- Half of a hollow node for a child's construction frame. Two of them make a ball of 40 mm diameter.
- Struts, trim, wheel axles, a solar mast and a motor pod snap into round 7 mm holes and hook behind a 2 mm wall. Each hole's mouth is slightly eased.
- Struts leave the ball's centre along its polar axis, at 45° to it and at 90° to it, in steps of 45° round it. All these directions must be open, 26 on a whole ball.
- A strut may pull with 30 N before it lets go, and may rock in its hole with 0.37 N m. Axles, mast and pod may pull with 45 N, and the pod may rock with 0.5 N m.
- The whole frame has eleven balls and should weigh little.
- Used indoors and on dry paving, stored at up to 60 °C.
- 660,000 a year, and 30,000 more in another colour for the top of a radar dome.

With 690,000 a year, one mould should make both halves of every ball. I split the ball at its equator and injection mould it in ABS, which is tough and welds well by ultrasound.

The half has one hole at the pole, eight at 45° and eight half holes in the seam. Between the slanting holes nearly 3 mm of wall remains. These holes are eased on the inside, so that the core draws straight out.

To mate with its own copy, the seam has four tongues and four rebates on alternate lands. Turned over, each tongue meets a rebate with 0.1 mm of play, which lines up the half holes. The tongues are 0.9 mm thick and 1.2 mm high, on the inner edge. Outside each one runs a ridge 0.3 mm high that melts in the weld. Four ridges from each half weld all eight lands, so a strut's pull in a seam hole is carried on both sides.

CAD program (FreeCAD, mm):

```python
"""Ball half."""

import math
import FreeCAD as App
import Part
from FreeCAD import Vector

PLAY = 0.2  # between mouldings that locate each other
DIRECTOR_W, DIRECTOR_H = 0.6, 0.3  # energy director of an ultrasonic weld: a ridge that melts into the other piece
BALL_R, BALL_WALL = 20, 2
HOLE_D, HOLE_CHAMFER, RING_HOLES, RING_ANGLE = 7, 0.3, 8, 45
TONGUE_T, TONGUE_W, TONGUE_H = 0.9, 4, 1.2  # locates the halves for welding
SEAM_R, SEAM_ARC = 19.4, 20  # the energy director outside each tongue
SEAT = math.sqrt(BALL_R**2 - (HOLE_D / 2 + HOLE_CHAMFER) ** 2)  # from a ball's centre to a hole's outer edge
RING_R = (SEAT - HOLE_CHAMFER) * math.sin(math.radians(RING_ANGLE))  # from the polar axis to the mouths of the slanting holes
O, Z = Vector(0, 0, 0), Vector(0, 0, 1)


def turned(points):
    """The half section of a round feature, from (radius, height) corners."""
    corners = [Vector(r, 0, z) for r, z in points]
    return Part.Face(Part.makePolygon(corners + corners[:1]))


def director(radius, z, middle, arc):
    """An energy director that stands down from the height z: arc degrees of a ring, about the direction middle."""
    section = turned([(radius - DIRECTOR_W / 2, z), (radius, z - DIRECTOR_H), (radius + DIRECTOR_W / 2, z)])
    return section.rotated(O, Z, middle - arc / 2).revolve(O, Z, arc)


def radial(tilt, turn):
    """A place at a ball's centre whose z points out through one of its holes."""
    return App.Placement(O, App.Rotation(Z, turn) * App.Rotation(Vector(0, 1, 0), tilt))


def ring_of_holes(tilt):
    return [radial(tilt, k * 360 / RING_HOLES) for k in range(RING_HOLES)]


def hole_pin():
    """The room of one chamfered hole, on the z axis of a ball."""
    inner, outer = BALL_R - 2 * BALL_WALL, SEAT + HOLE_CHAMFER
    section = turned([(0, inner), (HOLE_D / 2, inner), (HOLE_D / 2, SEAT - HOLE_CHAMFER), (HOLE_D / 2 + 2 * HOLE_CHAMFER, outer), (0, BALL_R + HOLE_CHAMFER)])
    return section.revolve(O, Z, 360)


def seam_keys(first, play, z):
    """Four arcs of the shell's inner edge, on every second land between the holes of the seam."""
    inner = BALL_R - BALL_WALL
    width, height, base = TONGUE_W + 2 * play, TONGUE_H + 2 * play, Vector(0, 0, z)
    ring = Part.makeCylinder(inner + TONGUE_T + play, height, base).cut(Part.makeCylinder(inner - play, height, base))
    block = Part.makeBox(2 * BALL_WALL, width, height, Vector(inner - BALL_WALL, -width / 2, z))
    count = RING_HOLES // 2
    return ring.common(Part.makeCompound([block.rotated(O, Z, first + k * 360 / count) for k in range(count)]))


def add_seam(shell):
    """Gives a half shell its eight half holes, four tongues and four rebates. Each tongue has an energy director beside it, so that all eight lands of a pair weld."""
    land, pin = 180 / RING_HOLES, hole_pin()
    tongues, rebates, ridge = seam_keys(land, 0, -TONGUE_H), seam_keys(-land, PLAY / 2, 0), director(SEAM_R, 0, land, SEAM_ARC)
    half = shell.cut([pin.transformed(place.toMatrix()) for place in ring_of_holes(90)])
    half = half.fuse(tongues).cut(rebates)
    count = RING_HOLES // 2
    return half.fuse([ridge.rotated(O, Z, k * 360 / count) for k in range(count)])


pin = hole_pin()
shell = Part.makeSphere(BALL_R, O, Z, 0, 90, 360).cut(Part.makeSphere(BALL_R - BALL_WALL))
shell = shell.cut([pin.transformed(place.toMatrix()) for place in [radial(0, 0)] + ring_of_holes(RING_ANGLE)])

# the slanting holes are eased on the inside, so that the core draws straight out
ellipse = Part.Ellipse(Vector(0, HOLE_D / 2 - 0.03, 0), Vector(-0.9 * HOLE_D / 2 * math.cos(math.radians(RING_ANGLE)), 0, 0), O)
mouth = Part.Face(Part.Wire(ellipse.toShape())).translated(Vector(RING_R, 0, 0))
disc = Part.Face(Part.Wire(Part.makeCircle(math.hypot(RING_R, HOLE_D / 2))))
easing = mouth.common(disc).Faces[0].extrude(Vector(0, 0, BALL_R))
shell = shell.cut([easing.rotated(O, Z, k * 360 / RING_HOLES) for k in range(RING_HOLES)])

result = add_seam(shell)
Part.show(result)
```
